- Curls a robot thumb's tip as the thumb bends. Datum: bend axis; y to the thumb's back, z to its tip.
- First pin: 2 mm, at y = 5.3, z = 1.9 mm. Second pin: 1.5 mm, at y = -11.7, z = 51 mm. Both are hardened steel and parallel to the axis, and the link turns on them.
- Between them lies a motor, 12 mm across, with its axis at y = -7.2 mm; it ends at z = 38.6 mm. Its housing reaches back to y = 1.6 mm as far as z = 18 mm.
- The link runs in a channel 4.4 mm wide. It is open to the back at first; from z = 39.6 mm on it has a roof at y = 3 mm.
- Pull in a pinch at the thumb's end: 58 N rated, 87 N at peak.
- The thumb bends through 59°: from the position given here, 10° toward its back and 49° toward its pad side. The motor, its housing and the channel turn with it, and the second pin goes with the tip. The first pin stays on the thumb's root, as does a wheel's hub, 6.2 mm across, on the bend axis.
- No regular oiling; partly visible.
- 1,000 a year.

The pins lie on opposite sides of the motor, so a straight link is impossible. This one runs along the motor's back and crosses to the pad side beyond its end.

The detour costs bending. Just below the elbow the bar lies 8.5 mm off the line of pull: 58 N x 8.5 mm = 490 N mm on a section 3.1 mm deep and 4 mm thick gives about 80 MPa with the direct pull. The curve raises that to an estimated 105 MPa, or 160 MPa at peak. So the elbow is the deepest place, 3.7 mm, with a 2.6 mm inner radius.

Phosphor bronze bears this and runs directly on steel pins, so no bushes are needed. A 4 mm plate fills the channel with 0.2 mm left on each side.

The shape is flat, so it is cut by laser with no tool to pay for. Both eyes are then drilled and reamed in one jig, 52 mm apart, with 0.03 mm of play.

CAD program (build123d, mm):

```python
"""Thumb link. X and Y here are the brief's y and z, from the bend axis; the plate's thickness runs from Z = 0 to 4."""

import math
from functools import cache
from build123d import *

ANCHOR_PIN_D, LEVER_PIN_D = 2, 1.5
RUNNING = 0.03
THUMB_JOINT = (-6.1, 50)  # y, z of the tip joint from the bend axis
THUMB_ANCHOR, THUMB_LEVER, LINK_T, LINK_EYE_R = (5.3, 1.9), (-5.6, 1), 4, 1.6


def outline(*corners):
    """A face from corners (u, v) or (u, v, radius)."""
    ends = []
    for before, here, after in zip(corners[-1:] + corners[:-1], corners, corners[1:] + corners[:1]):
        p = Vector(*here[:2])
        if len(here) == 2:
            ends.append((p, None, p))
            continue
        a, b = (Vector(*before[:2]) - p).normalized(), (Vector(*after[:2]) - p).normalized()
        half = math.radians(a.get_angle(b)) / 2
        ends.append((p + a * here[2] / math.tan(half), p + (a + b).normalized() * (here[2] / math.sin(half) - here[2]), p + b * here[2] / math.tan(half)))
    edges = []
    for (start, middle, end), following in zip(ends, ends[1:] + ends[:1]):
        if middle is not None:
            edges.append(Edge.make_three_point_arc(start, middle, end))
        if (following[0] - end).length > 1e-6:
            edges.append(Edge.make_line(end, following[0]))
    face = Face(Wire(edges))
    return face if face.normal_at().Z > 0 else -face


def disc(r, at=(0, 0)):
    return Face(Wire.make_circle(r, Plane((*at, 0))))


def merged(*faces):
    return (faces[0] + faces[1:]).faces()[0]


LINK_EYE = (THUMB_JOINT[0] + THUMB_LEVER[0], THUMB_JOINT[1] + THUMB_LEVER[1])


def link_outline():
    """The thumb link runs along the back of the bend motor and crosses to the pad side beyond its end. It is deepest at the elbow, which has a wide inner radius:
    a pinch loads it with 58 N rated and 87 at peak, or 105 and 160 MPa."""
    (a, b), (y, z) = THUMB_ANCHOR, LINK_EYE
    back = [(a + 1.4, b), (5.3, 22, 10), (2.3, 30, 12), (2.2, 47, 4), (-3.4, 47, 2), (-6, 45.6, 3), (-9.8, 46.2, 2.4), (y + 1.3, z)]
    bar = outline(*back, (y - 1.3, z), (-12.4, 43.1, 4), (-6.6, 43.2, 8), (-0.9, 44.8, 2.6), (-0.9, 28.4, 10), (2.3, 22.8, 8), (a - 1.4, b))
    link = merged(bar, disc(2.1, THUMB_ANCHOR), disc(LINK_EYE_R, LINK_EYE))
    return link.fillet_2d(2, [v for v in link.vertices() if b + 0.5 < v.Y < b + 2.1 or z - LINK_EYE_R < v.Y < z - 0.3])


@cache
def make_thumb_link():
    with BuildPart() as part:
        extrude(link_outline(), LINK_T, dir=(0, 0, 1))
        for at, d in ((THUMB_ANCHOR, ANCHOR_PIN_D), (LINK_EYE, LEVER_PIN_D)):
            with Locations(at):
                Hole((d + RUNNING) / 2)
    return part.part


result = make_thumb_link()
```
